Fingers and spray must be kept off the left drive wheel of a rental robot; this part is the upright skirt round it, closed above by a welded plate whose underside is at Z274.8. From the road under the axle (X forward, Y left, Z up), the tyre is 260 mm across and 65 wide, centred on Y232.5, Z130. The chassis offers its side face at Y182, with M5 threads at X267, Z179 and 246, and its rear face at X-184, with M5 threads at Y166, Z220 and 244. Above Z257 the frame's tubes stand out 2 mm from both faces, to Y184 and X-186. A 6 mm paint hose comes down inside at X204, Y199 and leaves through the rear at Y191, Z232; it must stay connected when the part comes off. The robot may be 300 mm wide on this side, gets knocked in vans, and 200 are built a year.

Hirers will bend this part, so it should be cheap and quick to change. It is one strip of 1.2 mm 5052 with five upright folds and one along its lower edge, made on laser and brake alone. Slanted faces at front and rear deflect a knock better than square corners would.

The outer face lies at Y 271, which leaves about 5 mm to the tyre. That keeps the robot narrow, but a push of some 120 N on the middle of the sheet, reckoned as a plate held at its four edges, bends it in by 7.5 mm, onto the heads of the wheel's screws. The front stands at X 246, so the hose has room ahead of the tyre. The skirt hangs down to Z 50 all round. With its edge at Z 167, the lower 167 mm of the wheel would be bare, and the openings between the spokes, which reach down to Z 51, would turn up past that edge, where a finger can be caught. Some 10 mm are left between the edge and the rim, too little for a 12 mm test finger. The lowest 50 mm stay open to clear the road, so a hand pushed under the skirt can still touch the tyre.

So deep a sheet with a plain edge would rub at a touch. The edge is therefore folded outward by 15 mm along the outer face, to Y 286, which is 14 mm inside the width allowed. As a beam between the upright folds, it bends in by about 1 mm under 100 N. The fold's ends are slanted, so that they don't catch in a van. The sheet also covers the tyre's valve: to pump up the tyre, the skirt comes off.

A flange along the chassis side and a tab across its rear take two screws each, all reached from outside. The hose's hole is slotted through to the end of the rear tab, so the skirt pulls away sideways and leaves the hose where it is.

The model, in CadQuery:

```python
"""Left guard."""

from math import atan2, degrees, radians, sqrt, tan
import cadquery as cq

WIDTH = 542
THIN = 1.2
CLEAR = {3: 3.4, 4: 4.5, 5: 5.5, 6: 6.6, 8: 9}  # clearance holes
REAR = -186
HALF = 184
DECK = 277
TUBE = 20
RAIL_FOOT = DECK - TUBE
SET_IN = 2
TUB_REAR = REAR + SET_IN
TUB_HALF = HALF - SET_IN
GUARD_TOP, GUARD_FOOT, GUARD_FRONT = 276, 50, 246  # the foot is below the openings between the wheel's spokes
GUARD_PLAN = [(TUB_REAR - THIN, TUB_HALF + 2 * THIN), (GUARD_FRONT, TUB_HALF + 2 * THIN), (GUARD_FRONT, 220), (130, WIDTH / 2), (-143, WIDTH / 2), (TUB_REAR - THIN, 252)]
GUARD_FLANGE, GUARD_TAB, GUARD_LIP = 30, 28, 15
GUARD_FRONT_SCREWS = [(267, 179), (267, 246)]
GUARD_REAR_SCREWS = [(166, 220), (166, 244)]
HOSE_D = 6
HOSE_Y = 191
HOSE_Z = 232
GROMMET_HOLE = 10


def edges_of(outline):
    return list(zip(outline, outline[1:] + outline[:1]))


def heading(a, b):
    return degrees(atan2(b[1] - a[1], b[0] - a[0]))


def turns(outline):
    """The angle by which an anticlockwise outline turns at each corner."""
    ways = [heading(a, b) for a, b in edges_of(outline)]
    return [(way - ways[k - 1]) % 360 for k, way in enumerate(ways)]


def flange(plane, centre, width, length):
    """A square bend about centre and the flat flange after it, as wide as width from the face of the wall."""
    c = sqrt(0.5)
    return (
        cq.Workplane(plane, origin=centre)
        .moveTo(-2 * THIN, 0)
        .threePointArc((-2 * THIN * c, -2 * THIN * c), (0, -2 * THIN))
        .lineTo(width - THIN, -2 * THIN)
        .lineTo(width - THIN, -THIN)
        .lineTo(0, -THIN)
        .threePointArc((-THIN * c, -THIN * c), (-THIN, 0))
        .close()
        .extrude(length)
    )


def make_left_guard():
    """The skirt: one strip with upright bends, and a lip that stiffens its lower edge. z = 0 is the upper face of the top that is welded on it."""
    deep, by_frame = (GUARD_TOP - THIN - z for z in (GUARD_FOOT, RAIL_FOOT - 1))
    foot = GUARD_FOOT - GUARD_TOP
    back = [2 * THIN * tan(radians(angle / 2)) for angle in turns(GUARD_PLAN)]
    (ahead, outer), (behind, _) = GUARD_PLAN[3:5]
    inner = GUARD_PLAN[0][1]

    guard = (
        cq.Workplane("XY", origin=(0, 0, -THIN))
        .polyline(GUARD_PLAN)
        .close()
        .extrude(-deep)
        .edges("|Z")
        .edges("not <Y")
        .fillet(2 * THIN)
        .faces(">Z or <Z or <Y")
        .shell(-THIN)
    )

    # the lip stops short of the upright bends
    x0, x1 = behind + back[4], ahead - back[3]
    guard = guard.cut(
        cq.Workplane("XY")
        .box(x1 - x0, 4 * THIN, 4 * THIN, centered=False)
        .translate((x0, outer - 2 * THIN, foot - 2 * THIN))
    )
    start, end = behind + 3 * THIN, ahead - 3 * THIN
    lip_plan = [
        (start, outer - 2 * THIN),
        (end, outer - 2 * THIN),
        (end, outer + THIN),
        (end - GUARD_LIP, outer + GUARD_LIP),
        (start + GUARD_LIP, outer + GUARD_LIP),
        (start, outer + THIN),
    ]
    lip = flange("YZ", (start, outer + THIN, foot + 2 * THIN), GUARD_LIP, end - start).intersect(
        cq.Workplane("XY", origin=(0, 0, foot - THIN)).polyline(lip_plan).close().extrude(5 * THIN)
    )
    guard = guard.union(lip)

    guard = guard.union(flange("XY", (GUARD_FRONT + THIN, inner, foot), GUARD_FLANGE, deep - by_frame))
    guard = guard.union(
        cq.Workplane("XY")
        .box(THIN, GUARD_TAB, deep - by_frame, centered=False)
        .translate((TUB_REAR - THIN, inner - GUARD_TAB, foot))
    )

    # upright planes with coordinates (x or y, height above the road)
    side = cq.Workplane("XZ", origin=(0, TUB_HALF, -GUARD_TOP))
    across = cq.Workplane("YZ", origin=(TUB_REAR, 0, -GUARD_TOP))
    return (
        guard
        .cut(side.pushPoints(GUARD_FRONT_SCREWS).circle(CLEAR[5] / 2).extrude(4, both=True))
        .cut(across.pushPoints(GUARD_REAR_SCREWS).circle(CLEAR[5] / 2).extrude(4, both=True))
        .cut(across.center(HOSE_Y, HOSE_Z).circle(GROMMET_HOLE / 2).extrude(4, both=True))
        .cut(across.center(HOSE_Y / 2, HOSE_Z).rect(HOSE_Y, HOSE_D).extrude(4, both=True))  # the guard comes off and leaves the hose in place
    )


result = make_left_guard()
```
